A pool robot's scrubbing brush takes its turn from a gear ring inside the front wheel. This part links the two through the hull wall. Depths are from the machine's centre plane.

At the wheel: 60 internal teeth, module 2, 20°, depth 149 to 157, with the wheel's web beyond. The brush axis is 43 mm from the wheel's.

In the wall: a fixed plain bearing, bore 16.4 mm at depth 147.1 and 16.1 at 128.6, flange face at 147.7.

At the brush: a hexagonal socket, 13 mm across flats at its mouth (128) and 12.8 at its floor (118), with a pilot hole for a 3.5 × 13 screw in the floor.

A jammed brush can draw 1.7 N m; normal speed is 75 rpm. Water and silt get everywhere, and there is no grease. To change the brush, a dealer must free this part from the wheel's side with a screwdriver. 40,000 a year.

Gear, journal and drive lie on one axis and carry the same torque, so I make them one acetal moulding; no joint is left to work loose.

The centres give 17 teeth, 8 mm wide from depth 148, so the brush turns 3.53 times as fast as the wheel. The gear's back runs 0.3 mm off the bearing's flange, which takes the end thrust.

The journal tapers from 16 to 15.6 mm. That is its draft, and it keeps 0.2 mm of clearance all along the bearing, enough for wet running.

A hexagon, 12.7 to 12.9 mm across flats, fills the socket with 0.1 mm of play and rests on its floor.

The piece is hollow from the wheel's side, with a hole of 8.4 mm and more. The screw's head goes down it and clamps on the last 3 mm of the hexagon, and a driver reaches it once the wheel is off. The hollow also keeps the walls thin enough to mould without sinks.

The part in FreeCAD (millimetres):

```python
"""Brush gear. Gear, journal and hexagon drive in one."""

import math
import FreeCAD as App
import Part
from FreeCAD import Vector

MODULE = 2
PINION_TEETH = 17
GEAR_X = 148
GEAR_WIDTH = 8
RING_LENGTH = 30
BRUSH_RINGS = 4
BRUSH_X = 5.5
PLUG_FLANGE = 2.5
CORE_LENGTH = RING_LENGTH * BRUSH_RINGS
JOURNAL_D = 16
HEX_AF = 13
HEX_DEPTH = 10
CLEAR = 3.9


def tan(degrees):
    return math.tan(math.radians(degrees))


def polar(r, degrees, z=0):
    return Vector(r * math.cos(math.radians(degrees)), r * math.sin(math.radians(degrees)), z)


def cone(r1, r2, z1, z2):
    return Part.makeCone(r1, r2, z2 - z1, Vector(0, 0, z1))


def gear_outline(teeth, tip, root, backlash):
    """Involute teeth of 20 degrees; one tooth lies on +x."""
    pitch = MODULE * teeth / 2
    base = pitch * math.cos(math.radians(20))

    def involute(r):
        return math.degrees(math.sqrt(r * r - base * base) / base - math.acos(base / r))

    def half(r):
        return math.degrees((math.pi * MODULE / 2 - backlash) / 2 / pitch) + involute(pitch) - involute(max(r, base))

    foot, step, edges = max(root, base), 360 / teeth, []
    radii = (foot, (foot + tip) / 2, tip)
    for k in range(teeth):
        up, down = ([polar(r, k * step + s * half(r)) for r in radii] for s in (-1, 1))
        start, end, following = (polar(root, k * step + a) for a in (-half(root), half(root), step - half(root)))
        if root < base:
            edges.append(Part.LineSegment(start, up[0]).toShape())
        edges.append(Part.Arc(*up).toShape())
        edges.append(Part.LineSegment(up[2], down[2]).toShape())
        edges.append(Part.Arc(*down[::-1]).toShape())
        if root < base:
            edges.append(Part.LineSegment(down[0], end).toShape())
        edges.append(Part.LineSegment(end, following).toShape())
    return Part.Face(Part.Wire(Part.sortEdges(edges)[0]))


def pinion_blank(hub_r):
    """The gear with its outer face cored."""
    pitch = MODULE * PINION_TEETH / 2
    profile = gear_outline(PINION_TEETH, pitch + MODULE, pitch - 1.25 * MODULE, 0.2)
    gear = profile.translated(Vector(0, 0, GEAR_X)).extrude(Vector(0, 0, GEAR_WIDTH))
    core = cone(pitch - 5.4, pitch - 5.2, GEAR_X + 2.8, GEAR_X + GEAR_WIDTH)
    hub = cone(hub_r + 0.15, hub_r, GEAR_X + 2.8, GEAR_X + GEAR_WIDTH)
    return gear.cut(core.cut(hub))


BRUSH_END = BRUSH_X + CORE_LENGTH + PLUG_FLANGE


def hexagon(af, z):
    return Part.makePolygon([polar(af / math.sqrt(3), 60 * k, z) for k in range(6)] + [polar(af / math.sqrt(3), 0, z)])


r, tip = JOURNAL_D / 2, BRUSH_END - HEX_DEPTH
gear = pinion_blank(r - 0.6)
journal = [
    cone(r - 0.7, r - 0.18, BRUSH_END + 0.3, BRUSH_END + 0.9),
    cone(r - 0.18, r, BRUSH_END + 0.9, GEAR_X),
]
drive = Part.makeLoft([hexagon(HEX_AF - 0.3, tip), hexagon(HEX_AF - 0.1, BRUSH_END + 0.3)], True, True)
gear = gear.multiFuse(journal + [drive]).removeSplitter()

pocket = cone(8.4 / 2, 8.4 / 2 + 40 * tan(0.55), tip + 3, tip + 43)
bore = Part.makeCylinder(CLEAR / 2, 4, Vector(0, 0, tip))
gear = gear.cut(pocket).cut(bore).removeSplitter()

result = gear
Part.show(result)
```
